Each wheel of a tracked robot, and its turntable, is driven by a gearmotor through a roller chain. Design the sprocket on the motor's side.

- Chain: ISO 606 081, 12.7 mm pitch, 7.75 mm rollers, 3.3 mm between the inner plates.
- The driven sprocket has 45 teeth.
- A wheel's motor idles at 55 rpm and gives 6 N m. The wheel needs 14 N m, after a twentieth is lost in the chain, and at least 22 rpm at idle.
- The turntable's motor peaks at 36 N m. Its self-locking gear holds up to 80 N m when something pushes the arm aside, and no clutch lies between.
- The sprocket sits on a steel hub's 28 mm neck, and is fixed to it for good.
- Dust and damp grass; 25 a year.

Torque and speed leave one tooth count. For 14 N m the ratio must be at least 14 / (6 × 0.95) = 2.46, and for 22 rpm at most 55 / 22 = 2.5. Against 45 teeth that means 18, with a pitch diameter of 73.1 mm.

The teeth are cut by laser from 3 mm S235 sheet, which leaves 0.3 mm of side play in the chain. The hub is a separate piece, so the sprocket stays flat and needs no turning. Mild steel welds to the hub without trouble.

The turntable's peak pulls with 36 / 0.0366 = 980 N. Between two roller seats of 8.05 mm a tooth is 12.7 − 8.05 = 4.65 mm wide on the pitch line, so even a single one shears with only 980 / (3 × 4.65) = 70 MPa. A knock on the arm can pull with all that the gear holds, 80 / 0.0366 = 2190 N, or 157 MPa on one tooth. That is past the 135 MPa or so at which S235 yields in shear. But the chain lies round at least six teeth, and one that gives a little hands load to the next: shared by two, it is 79 MPa. The steel isn't hardened, so wear in dust is what will end its life. The bore is 28.2 mm, an easy fit that centres the sprocket for welding.

The part in FreeCAD (millimetres):

```python
"""Small sprocket."""

import math
import FreeCAD as App
import Part
from FreeCAD import Vector

LINK = 12.7
ROLLER = 7.75
PINION_TEETH = 18
SPROCKET_T = 3
PINION_NECK = 28


def polar(r, angle, at=Vector(0, 0, 0)):
    return at + Vector(r * math.cos(math.radians(angle)), r * math.sin(math.radians(angle)), 0)


def bearing_of(a, b):
    return math.degrees(math.atan2(b.y - a.y, b.x - a.x))


def turned(point, angle):
    return polar(point.Length, bearing_of(Vector(0, 0, 0), point) + angle)


def pitch_radius(teeth):
    return LINK / 2 / math.sin(math.pi / teeth)


def sprocket_outline(teeth):
    """Teeth that suit the ISO 606 chain, though not the standard's own tooth form, with a roller's seat on +x."""
    r, step, seat = pitch_radius(teeth), 360 / teeth, ROLLER / 2 + 0.15
    flank, rise = LINK - seat, 0.3 * LINK
    here, there = Vector(r, 0, 0), polar(r, step)
    chord = bearing_of(here, there)
    swing = math.degrees(math.asin(rise / flank))
    root = polar(seat, chord, here)
    side = [root, polar(flank, chord + 180 + swing / 2, there), polar(flank, chord + 180 + swing, there)]
    mirrored = lambda p: Vector(p.x, -p.y, 0)
    edges = []
    for k in range(teeth):
        up = [turned(p, k * step) for p in side]
        down = [turned(mirrored(p), (k + 1) * step) for p in side[::-1]]
        edges += [
            Part.Arc(turned(mirrored(root), k * step), polar(r - seat, k * step), up[0]).toShape(),
            Part.Arc(*up).toShape(),
            Part.LineSegment(up[2], down[0]).toShape(),
            Part.Arc(*down).toShape(),
        ]
    return Part.Face(Part.Wire(edges))


seat = PINION_NECK

part = sprocket_outline(PINION_TEETH).extrude(Vector(0, 0, SPROCKET_T))
part = part.cut(Part.makeCylinder((seat + 0.2) / 2, SPROCKET_T + 2, Vector(0, 0, -1)))

result = part
Part.show(result)
```
